- Carrier for electronics in the nose of a robot's drive unit. The same piece goes into every unit, with or without a scanner.
- Datum: wheel axis x = 0, centre plane y = 0; underside z = 0 on the unit's frame.
- Frame: M4 threads at (66, ±24), (100, −24), (100, −8). In one unit of four, a 2 mm camera bracket lies under the last two heads. Its bend starts at x = 111, and its leg runs down at x = 113 to 115, y = −32 to 0. Behind the plate the frame steps up at x = 53.5, with a 1.5 mm fillet at the foot.
- Drive board: M3 spacers at (61.5, −61.5), (61.5, 9.5), (131, −46), (131, 9.5).
- Plastic cover: 3.5 mm tapping screws, from below, at (62, ±80), (106, −80).
- Scanner, 115 g and 58 across: M3 screws, from below, at (104, 79), (84, 53), (124, 53).
- Leads pass the plate's level at (73, −78), a pair of 3 mm wires; (88, −80), 5 mm thick and slanting toward +x; (113, −73) and (117, −73), 2.5 mm each; and (127, −72), 2.6 mm. A battery pair and a resistor's lead, with their plugs, pass near (67, 59).
- Shell walls stand at x = 143 and y = ±90, with 28 mm cut off the corners.
- Indoor, bumps. 2,000 a year.

All the fixing points lie in one plane and the loads are small, so this is a flat 2 mm plate. 5052 aluminium is light and needs no coating indoors. Laser cutting gives the outline and every hole in one set-up, and tumbling takes the sharp edges off before leads lie near them.

The outline follows the parts it carries. It widens to y = 86 under the scanner and keeps a finger at each outlying cover screw. Between the fingers, from x = 68 to 100, the edge steps back to y = −66, which lets two of the leads rise. The other three pass outside the plate's corner. In front, from y = −36 to 2, the edge steps back to x = 111, which clears the camera bracket's leg.

The 12 mm hole takes a slit grommet for the battery pair and the resistor's lead. The 4.2 mm holes take pressed-in spacers, so the board can be screwed down from above alone. The scanner's holes stay empty where there is none.

The part in CadQuery (millimetres):

```python
"""Nose plate. Carries the drive board, the cover and, on two modules, a scanner.."""

import cadquery as cq

COVER_BOSSES = ((62, 80), (62, -80), (106, -80))
ROOF_SCREWS = ((66, -24), (66, 24), (100, -24), (100, -8))
PLATE_HOLE, PLATE_HOLE_D = (67, 59), 12
PLATE_T = 2
BOARD_HOLES = ((61.5, -61.5), (61.5, 9.5), (131, -46), (131, 9.5))
SCANNER_SCREWS = ((104, 79), (84, 53), (124, 53))

# corners (x, y, radius)
plan = [(55, -86, 3), (68, -86, 2), (68, -66, 3), (100, -66, 3), (100, -86, 2), (111, -86, 2), (111, -60, 3), (137, -52, 3), (137, -36, 2), (111, -36, 2), (111, 2, 2),
        (137, 2, 2), (137, 58, 10), (111, 86, 6), (55, 86, 3)]
plate = cq.Workplane("XY").polyline([(x, y) for x, y, _ in plan]).close().extrude(PLATE_T)
for x, y, radius in plan:
    plate = plate.edges(cq.selectors.NearestToPointSelector((x, y, PLATE_T / 2))).fillet(radius)

for holes, d in ((ROOF_SCREWS, 4.5), (BOARD_HOLES, 4.2), (COVER_BOSSES, 3.9), (SCANNER_SCREWS, 3.4), ([PLATE_HOLE], PLATE_HOLE_D)):
    plate = plate.cut(cq.Workplane("XY").pushPoints(holes).circle(d / 2).extrude(PLATE_T))

result = plate
```
